- Keeps dust and knocks off a motor's power connector in transport and storage. The fitter pulls it off by hand, without tools.
- The connector's shroud stands on a flat plate: 15.8 × 7.8 mm outside, corners of 1.4 mm, 5.6 mm high, wall 0.9 mm, with slight draft.
- The tallest contact inside ends 0.4 mm below the shroud's rim.
- Four threaded holes in the plate, at ±10.25 and ±6 mm from the shroud's centre, may stay open.
- Height available over the plate: 16 mm.
- It has to stay on through shaking and months on a shelf.
- One to a motor, 60,000 a year.

A push-on cap that needs no latch must grip by its own stretch, so it is moulded in a soft elastomer. The mouth is 15.4 × 7.4, 0.4 mm less than the shroud each way. That stretches it by about 3% round the shroud, little enough to pull off by hand.

The walls are 1 mm thick, which makes the cap 17.4 × 9.4 outside and keeps it between the threaded holes. Its skirt covers the shroud's full 5.6 mm.

Above that it closes in a hipped roof with a rounded shoulder, 4.4 mm high, so the whole cap stands 10 mm over the plate. The hollow runs up into the roof, which saves a solid lump of rubber that would cool slowly. Inside and outside are drafted for the mould.

The part in build123d (millimetres):

```python
"""Power cap."""

import math
from build123d import *

DRAFT = 1
POWER_SHROUD, POWER_SHROUD_H, SHROUD_WALL = (15.8, 7.8), 5.6, 0.9
CAP_WALL, CAP_GRIP = 1, 0.2
POWER_CAP_PEAK = 4.4


def tan(degrees):
    return math.tan(math.radians(degrees))


def shroud_outline(size, z, inset=0, turn=0):
    with BuildSketch(Plane.XY.offset(z)) as outline:
        RectangleRounded(size[0] - 2 * inset, size[1] - 2 * inset, max(1.4 - inset, 0.5), rotation=turn)
    return outline.sketch


CAP_ROOF = [(0, 1), (0.12, 0.985), (0.24, 0.93), (0.34, 0.82), (0.46, 0.64), (0.6, 0.46), (0.76, 0.3), (0.9, 0.18), (0.98, 0.09), (1, 0.03)]  # share of the peak's height, of the cap's size


def cap_room(size, high, peak):
    with BuildPart() as room:
        extrude(shroud_outline(size, 0, CAP_GRIP), amount=high, taper=DRAFT / 2 + 0.1)
        with BuildSketch(Plane.XY.offset(high + peak - CAP_WALL)) as tip:
            RectangleRounded(CAP_WALL, CAP_WALL, CAP_WALL / 3)
        loft([shroud_outline(size, high, SHROUD_WALL).face(), tip.sketch.face()])  # the peak is hollow
    return room.part


size = POWER_SHROUD
high = POWER_SHROUD_H
peak = POWER_CAP_PEAK

long, wide = (v + 2 * (CAP_WALL - CAP_GRIP) for v in size)
corner, lean = 1.4 + CAP_WALL - CAP_GRIP, high * tan(DRAFT)
with BuildPart() as cap:
    with BuildSketch():
        RectangleRounded(long, wide, corner)
    extrude(amount=high, taper=DRAFT)
    for up, share in CAP_ROOF:
        x, y = (long - 2 * lean) * share, (wide - 2 * lean) * share ** (wide / long)
        with BuildSketch(Plane.XY.offset(high + up * peak)):
            RectangleRounded(x, y, min(corner - lean, 0.45 * min(x, y)))
    loft()
    add(cap_room(size, high, peak), mode=Mode.SUBTRACT)

result = cap.part
```
